Body of a small air gripper: cylinder behind, two swinging jaws in front. 800 a year. x runs from the rear face, y from the centreline, z from the mounting face.

- Cylinder axis z = 10. Piston 12 mm, running from x = 5.2 to 24; 8 bar.
- Plug: 12.4 mm, rim 12.9 × 0.4, from x = 1.9 to 4.6; 13 × 1 DIN 472 ring behind it.
- Rod bush: head 10.4 × 3.5 mm from x = 24, shank 6.52 mm to x = 30.8.
- Jaws 6.85 mm wide, centred on z = 10, on 3 × 20 mm pins at x = 40.1, y = ±13.5; tails sweep 8.9 mm radius. Up to 210 N a pin.
- Host: two #10-32 screws at x = 13.4, y = ±9.55, or #6 screws from above; 3/32 inch dowels 6 mm ahead. Or four #6-32 screws into the rear face, at y = ±9.55, z = 3.5 and 16.5.
- Bracket on top, on two M2.5 screws at x = 28.1, y = ±10.4.
- Two #10-32 air fittings on one side.
- Two 4 mm round switches above the piston, leads to the front.
- Front cover, 22 mm wide, on M2 screws at (y, z) = (-7.5, 3.6) and (7.5, 17.4).
- Room: 55 × 40 × 24 mm.

A light block with a hard running bore is needed, so I mill 6061-T6 bar, hard anodise it and hone the cylinder. It is 48.8 mm long, 27.5 mm wide round the cylinder and 36 mm at the head, where the jaws need it.

The bore narrows from the rear in steps of 13, 12.5, 12, 10.5 and 6.5 mm, with a 30 degree ramp into each one after the first, so seals slide in uncut. The 1.2 mm air drillings enter near the ends of the bore, clear of the piston seal.

The fork is 6.94 mm wide and guides the jaws. Its floor at x = 30.8 leaves their tails 0.4 mm. The pin holes are 2.98 mm in the upper cheek and 3.01 mm in the lower, so a pin is pressed into one cheek only and can't squeeze the fork. That holds only if the coat stays out: it would close the 3.01 mm holes to about 2.97 and make them grip too. The pin, dowel and bush holes must be plugged while the body is anodised.

The switch slots lie 1.4 mm above the bore and run out into a 9.3 mm channel for the leads. The thinnest wall between a port and the cylinder is the 0.8 mm floor of the rear one.

The model, in CadQuery:

```python
"""Body."""

import math
import cadquery as cq


class Thread:
    def __init__(self, d, pitch, core, mouth):
        self.d, self.pitch, self.core, self.mouth = d, pitch, core, mouth


UNF_10 = Thread(4.83, 0.794, 4.0, 5.1)  # #10-32 UNF, ASME B1.1
UNC_6 = Thread(3.51, 0.794, 2.7, 4.1)  # #6-32 UNC, ASME B1.1
M2_5 = Thread(2.5, 0.45, 2.05, 2.7)
M2 = Thread(2, 0.4, 1.6, 2.2)
DRILL_ANGLE = 118
DOWEL_D, DOWEL_MOUTH = 2.38, 2.7  # for 3/32 inch dowels, ASME B18.8.2
DOWEL_DEPTH = 3.7
BODY_L, BODY_W, BODY_H = 48.8, 27.5, 21.3
HEAD_X, HEAD_W = 31.2, 36
HEAD_CORNER_R, SHOULDER_R = 1, 0.76
NOSE_DROP = 1.2  # the front falls away by this much from the plate to each side
BODY_EDGE, BODY_CORNER_R = 0.2, 0.4
AXIS_Z = 10
FORK_X, FORK_W = 30.8, 6.94  # hardcoat and nickel leave the jaws 0.05 of side play
GROOVE_Y, GROOVE_MOUTH = 2.55, 2.5
GROOVE_D, GROOVE_SINK = 4.1, 2.15  # C-slots for 4 mm round cylinder switches, section
CHANNEL_X, CHANNEL_W, CHANNEL_R = 25, 9.3, 2.1
GROOVE_L = CHANNEL_X + CHANNEL_R  # the slots run out into the channel, so a switch goes in from either end
CHANNEL_DEPTH = 4.3
SEAT_DEPTH = 0.25
BRACKET_X, BRACKET_Y = 28.1, 10.4
BRACKET_TAP, BRACKET_DRILL = 4.5, 5.7
MOUNT_X, MOUNT_Y = 13.4, 9.55
MOUNT_TAP = 9.5
COUNTERBORE_D = 6.9
COUNTERBORE_DEPTH = 5
DOWEL_X = MOUNT_X + 6
REAR_RISE, REAR_TAP, REAR_DRILL = 6.5, 6, 7.5  # four threads round the plug
PORTS = [(5.3, 11.2), (20.3, 9.4)]
PORT_TAP, PORT_DEPTH = 5.5, 6.7  # a bottoming tap leaves 4.3 of full thread for the fitting's stud
FEED_D, FEED_XS = 1.2, (4.9, 21.65)  # drillings into the ends of the cylinder, where no squeezed seal passes
ARROW_ZS = (3.9, 17.1)  # the arrows that say which port opens and which closes
ARROW_W, ARROW_L, ARROW_GAP, ARROW_BAR = 1.6, 2.6, 0.6, 2.3
ARROW_LINE, ARROW_DEPTH = 0.3, 0.13
PIVOT_X, PIVOT_Y = 40.1, 13.5
PIVOT_D = 3
PIVOT_LEAD = 0.1
PIVOT_PRESS = 0.02
PIVOT_SLIP = 0.01  # the pin slips through the plain cheek and is pressed only into the grooved one, so the fork keeps its width
CLOSE_TRAVEL, OPEN_TRAVEL = 0.6, 10.2
LEAD = 0.3
RAMP = 30  # every step that a seal passes in the body is a ramp of this angle
SEAL_ROOM = 2
MOUTH_D, PLUG_SEAT_D, PLUG_SEAT_L, BORE_D = 13, 12.5, 5.6, 12
BUSH_SEAT_D, BUSH_HOLE_D = 10.5, 6.5
RING_X, RING_SLOT, RING_D, RING_T = 0.9, 1.1, 13.6, 1  # groove to DIN 472 for a 13 bore
PLUG_L = 2.7
PLUG_RIM_L = 0.4
PLUG_PLAY, PLUG_END_PLAY = 0.1, 0.15  # the coats take 0.04 of the play
REAR_BUMPER_T = 1.5
RECESS_DEPTH = 0.9
BACK_LAND = 0.6
FRONT_LAND = 0.7
GUIDE_ROOM = 1.6
NOSE_L = 1.5  # the bumper lies on the nose inside the magnet, and stands 0.5 proud of it
BUMPER_T = 1
BUSH_HEAD_L = 3.5
PLUG_X = RING_X + RING_T
REAR_BUMPER_X = PLUG_X + PLUG_L - RECESS_DEPTH
PISTON_X = REAR_BUMPER_X + REAR_BUMPER_T + CLOSE_TRAVEL
SEAL_LAND = 2 * BACK_LAND + GUIDE_ROOM
CROWN_L = SEAL_LAND + SEAL_ROOM + FRONT_LAND
PISTON_L = CROWN_L + NOSE_L
BORE_END = PISTON_X + PISTON_L + BUMPER_T + OPEN_TRAVEL
PLATE_W = 22
PLATE_SCREWS = [(-7.5, 3.6), (7.5, 17.4)]  # (y, z), one in each cheek
PLATE_TAP = 4.6
PLATE_DRILL = 5.8
SIDES = (1, -1)
PLAIN_FACE = cq.Plane((0, 0, 0), (1, 0, 0), (0, 0, -1))
REAR_FACE = cq.Plane((0, 0, AXIS_Z), (0, -1, 0), (-1, 0, 0))
FRONT_FACE = cq.Plane((BODY_L, 0, 0), (0, 1, 0), (1, 0, 0))
PORT_FACE = cq.Plane((0, -BODY_W / 2, 0), (1, 0, 0), (0, -1, 0))


def point_length(d):
    """Length of a twist drill's point."""
    return d / 2 / math.tan(math.radians(DRILL_ANGLE / 2))


def ramp_length(rise, angle=RAMP):
    return rise / math.tan(math.radians(angle))


def turned(*points):
    """A solid of revolution that hangs from the origin, from its (radius, z) points."""
    return cq.Workplane("XZ").polyline([(0, 0), *points]).close().revolve(360, (0, 0), (0, 1))


def drilled(d, depth):
    """A blind hole that ends in the drill's point."""
    return turned((d / 2, 0), (d / 2, -depth), (0, -depth - point_length(d)))


def countersunk(d, mouth, depth):
    """A chamfered hole."""
    return turned((mouth / 2, 0), (d / 2, -(mouth - d) / 2), (d / 2, -depth), (0, -depth))


def tapped(thread, depth, drill_depth=None):
    """A chamfered thread, with the tap drill's hole below it."""
    hole = countersunk(thread.d, thread.mouth, depth)
    if drill_depth:
        hole = hole.union(drilled(thread.core, drill_depth))
    return hole


def placed(hole, plane, points):
    """Copies of a hole at these points of a plane."""
    return cq.Workplane(plane).pushPoints(points).eachpoint(lambda loc: hole.val().moved(loc), True)


def corners(part, *points):
    """The upright edges of a part at these points."""
    return part.edges("|Z").filter(
        lambda e: any(math.dist((e.Center().x, e.Center().y), p) < 0.01 for p in points)
    )


BODY_CORNERS = [(x, s * width / 2) for x, width in ((0, BODY_W), (BODY_L - NOSE_DROP, HEAD_W)) for s in SIDES]
MOUTH_L = PLUG_X + PLUG_END_PLAY + PLUG_RIM_L - ramp_length(PLUG_PLAY / 2)
BUSH_END = BORE_END + BUSH_HEAD_L


def arrow_marks():
    """Triangles beside the ports, as (x, z): pointing apart for open, together for close."""
    triangles = []
    near, far = ARROW_GAP, ARROW_GAP + ARROW_L
    for (x, _), z, (base, apex) in zip(PORTS, ARROW_ZS, ((near, far), (far, near))):
        triangles += [[(x - s * ARROW_W / 2, z + s * base), (x + s * ARROW_W / 2, z + s * base), (x, z + s * apex)] for s in SIDES]
    return triangles


def engraving(points, top, bottom):
    """A sloping solid as deep as the arrows, offset from a triangle by top at the port face and by bottom at its floor."""
    outline = cq.Wire.makePolygon([PORT_FACE.toWorldCoords(p) for p in points], close=True)
    floor = outline.offset2D(bottom)[0].moved(cq.Location((0, ARROW_DEPTH, 0)))
    return cq.Solid.makeLoft([outline.offset2D(top)[0], floor], True)


body = (
    cq.Workplane("XY")
    .moveTo(BODY_L, 0)
    .lineTo(BODY_L, PLATE_W / 2)
    .tangentArcPoint((BODY_L - NOSE_DROP, HEAD_W / 2), relative=False)
    .lineTo(HEAD_X, HEAD_W / 2)
    .lineTo(HEAD_X, BODY_W / 2)
    .lineTo(0, BODY_W / 2)
    .lineTo(0, 0)
    .mirrorX()
    .extrude(BODY_H)
)
body = corners(body, *[(HEAD_X, s * HEAD_W / 2) for s in SIDES]).fillet(HEAD_CORNER_R)
body = corners(body, *[(HEAD_X, s * BODY_W / 2) for s in SIDES]).fillet(SHOULDER_R)
body = corners(body, *BODY_CORNERS).fillet(BODY_CORNER_R)
body = body.faces("|Z").edges().chamfer(BODY_EDGE)

# Fork for the jaws
body = body.cut(
    cq.Workplane(origin=(FORK_X, 0, AXIS_Z)).box(BODY_L, 2 * HEAD_W, FORK_W, centered=(False, True, True))
)

# Its lead-in, behind the front plate
body = body.cut(
    cq.Workplane("XZ")
    .pushPoints([(BODY_L, AXIS_Z + s * FORK_W / 2) for s in SIDES])
    .polygon(4, 2 * LEAD)
    .extrude(HEAD_W / 2, both=True)
)

# Bracket seat, channel and switch grooves
body = body.cut(
    cq.Workplane(origin=(CHANNEL_X, 0, BODY_H))
    .rect(HEAD_X - CHANNEL_X, HEAD_W, centered=(False, True))
    .extrude(-SEAT_DEPTH)
)
body = body.cut(
    cq.Workplane(origin=(CHANNEL_X, 0, BODY_H))
    .rect(BODY_L, CHANNEL_W, centered=(False, True))
    .extrude(-CHANNEL_DEPTH)
    .edges("|Z")
    .fillet(CHANNEL_R)
)
body = body.cut(
    cq.Workplane(origin=(0, 0, BODY_H))
    .pushPoints([(0, s * GROOVE_Y) for s in SIDES])
    .rect(GROOVE_L, GROOVE_MOUTH, centered=(False, True))
    .extrude(-GROOVE_SINK / 2)
)
body = body.cut(
    placed(drilled(GROOVE_D, GROOVE_L), REAR_FACE, [(s * GROOVE_Y, BODY_H - GROOVE_SINK - AXIS_Z) for s in SIDES])
)
body = body.cut(
    placed(tapped(M2_5, BRACKET_TAP, BRACKET_DRILL), "XY", [(BRACKET_X, s * BRACKET_Y, BODY_H - SEAT_DEPTH) for s in SIDES])
)

# Mounting: threads and dowels in the plain face, counterbores for through screws opposite
body = (
    body.copyWorkplane(cq.Workplane(origin=(0, 0, BODY_H)))
    .pushPoints([(MOUNT_X, s * MOUNT_Y) for s in SIDES])
    .cboreHole(UNF_10.core, COUNTERBORE_D, COUNTERBORE_DEPTH)
)
body = body.cut(placed(tapped(UNF_10, MOUNT_TAP), PLAIN_FACE, [(MOUNT_X, s * MOUNT_Y) for s in SIDES]))
dowel_hole = countersunk(DOWEL_D, DOWEL_MOUTH, DOWEL_DEPTH).union(drilled(DOWEL_D, DOWEL_DEPTH))
body = body.cut(placed(dowel_hole, PLAIN_FACE, [(DOWEL_X, s * MOUNT_Y) for s in SIDES]))
body = body.cut(
    placed(tapped(UNC_6, REAR_TAP, REAR_DRILL), REAR_FACE, [(s * MOUNT_Y, t * REAR_RISE) for s in SIDES for t in SIDES])
)

# Pivot holes, in line through both cheeks
body = body.cut(
    placed(
        countersunk(PIVOT_D - PIVOT_PRESS, PIVOT_D + 2 * PIVOT_LEAD, BODY_H),
        "XY",
        [(PIVOT_X, s * PIVOT_Y, BODY_H) for s in SIDES],
    )
)
body = body.cut(
    placed(
        countersunk(PIVOT_D + PIVOT_SLIP, PIVOT_D + 2 * PIVOT_LEAD, AXIS_Z),
        PLAIN_FACE,
        [(PIVOT_X, s * PIVOT_Y) for s in SIDES],
    )
)

# Ring groove, plug seat, cylinder bore and bush seats
body = body.cut(
    cq.Workplane("XZ", origin=(0, 0, AXIS_Z))
    .polyline([
        (0, 0),
        (0, MOUTH_D / 2 + LEAD),
        (LEAD, MOUTH_D / 2),
        (RING_X, MOUTH_D / 2),
        (RING_X, RING_D / 2),
        (RING_X + RING_SLOT, RING_D / 2),
        (RING_X + RING_SLOT, MOUTH_D / 2),
        (MOUTH_L, MOUTH_D / 2),
        (MOUTH_L + ramp_length((MOUTH_D - PLUG_SEAT_D) / 2), PLUG_SEAT_D / 2),
        (PLUG_SEAT_L, PLUG_SEAT_D / 2),
        (PLUG_SEAT_L + ramp_length((PLUG_SEAT_D - BORE_D) / 2), BORE_D / 2),
        (BORE_END, BORE_D / 2),
        (BORE_END, BUSH_SEAT_D / 2 + LEAD),
        (BORE_END + ramp_length(LEAD), BUSH_SEAT_D / 2),
        (BUSH_END, BUSH_SEAT_D / 2),
        (BUSH_END, BUSH_HOLE_D / 2 + LEAD),
        (BUSH_END + ramp_length(LEAD), BUSH_HOLE_D / 2),
        (HEAD_X, BUSH_HOLE_D / 2),
        (HEAD_X, 0),
    ])
    .close()
    .revolve(360, (0, 0), (1, 0))
)

# Air ports for #10-32 fittings, and their drillings
body = body.cut(placed(tapped(UNF_10, PORT_TAP), PORT_FACE, PORTS))
body = (
    body.copyWorkplane(cq.Workplane(PORT_FACE))
    .pushPoints(PORTS)
    .hole(UNF_10.core, PORT_DEPTH)
    .pushPoints([(x, z) for x, (_, z) in zip(FEED_XS, PORTS)])
    .hole(FEED_D, BODY_W / 2)
)

# Engraved arrows
line_top = ARROW_LINE / 2
line_floor = ARROW_LINE / 2 - ARROW_DEPTH
for points in arrow_marks():
    island = engraving(points, -line_top, -line_floor)
    body = body.cut(cq.Workplane(obj=engraving(points, line_top, line_floor)).cut(cq.Workplane(obj=island)))
body = body.cut(
    cq.Workplane("ZX", origin=(0, -BODY_W / 2, 0))
    .pushPoints([(z, x) for (x, _), z in zip(PORTS, ARROW_ZS)])
    .slot2D(ARROW_BAR + ARROW_LINE, ARROW_LINE, 90)
    .extrude(ARROW_DEPTH, taper=45)
)

# Threads for the front plate
body = body.cut(placed(tapped(M2, PLATE_TAP, PLATE_DRILL), FRONT_FACE, PLATE_SCREWS))

result = body
```
